Tyre for the driven wheel of an indoor disinfection robot that is hired out and handled roughly.

- Fits an aluminium wheel with a smooth rim 116 mm in diameter and 45 mm wide; the inner 4.5 mm of that width belong to a cover that must come off.
- The axle runs 70 mm above the floor.
- Carries 191 N in normal use and survives a 2 kN knock.
- Passes 13 N m of peak torque to the floor, and turns on the spot many times a day.
- Crosses 15 mm sills; floors are dry or damp, with traces of oxidising disinfectant.
- It must not go flat.

Two per robot, 1,000 a year.

A tyre that can't go flat is a solid one. Rim and axle height leave 12 mm of rubber, enough to cushion sills under 191 N. Natural rubber grips well and resists tearing when the robot scrubs round on the spot. Oxidising disinfectant ages it, so I treat the tyre as a wearing part.

It is pressed in a shut mould that parts at the middle of the tread. From there the tread falls 1° to each side, which frees it from both halves and puts the largest diameter, 140 mm, at the centre. The edges are rounded to 7 mm, so they don't catch on sills or tear.

The bore is plain, 116.1 mm, leaving a thin film for bonding to the wheel's rim, though not to its cover. Moulded rubber of this size varies by about 0.7 mm in diameter, so the film can grow from 0.05 to 0.4 mm: the adhesive must be a flexible one that fills gaps, such as polyurethane. That hardly sticks to bare natural rubber, so the bore is roughened and primed first. At 13 N m the bond carries 224 N over more than 14,000 mm², about 0.02 MPa, so it needs no ribs or keys.

The floor is the weaker link. There 13 N m is 186 N, which under a load of 191 N takes a friction of 0.97. Rubber on a dry floor gives about 0.8, so the tyre slips at 10.7 N m; on a damp one, at about 0.3, it slips at 4 N m. It misses the full 13 N m on both, and the drive must cut its torque when a wheel slips.

The model, in OpenSCAD:

```openscad
// Tyre.

$fn = 192;

TYRE_D = 140;
TYRE_W = 45;
RIM_D = 116;

TREAD_EDGE = TYRE_W / 2;
TREAD_ANGLE = 1;
SHOULDER_R = 7;
SHOULDER_STEPS = 24;

outer = TYRE_D / 2;
inner = RIM_D / 2 + 0.05;

// Centre of the shoulder arc, tangent to the side and the tapered tread
shoulder_z = TREAD_EDGE - SHOULDER_R;
shoulder_x = outer - shoulder_z * tan(TREAD_ANGLE) - SHOULDER_R / cos(TREAD_ANGLE);

// Shoulder arc points from angle a to angle b; side is 1 for the top, -1 for the bottom
function shoulder(side, a, b) = [
    for (i = [0 : SHOULDER_STEPS])
        let (t = a + (b - a) * i / SHOULDER_STEPS)
        [shoulder_x + SHOULDER_R * cos(t), side * shoulder_z + SHOULDER_R * sin(t)]
];

rotate_extrude()
    polygon(concat(
        [[inner, -TREAD_EDGE]],
        shoulder(-1, -90, -TREAD_ANGLE),
        [[outer, 0]],
        shoulder(1, TREAD_ANGLE, 90),
        [[inner, TREAD_EDGE]]
    ));
```
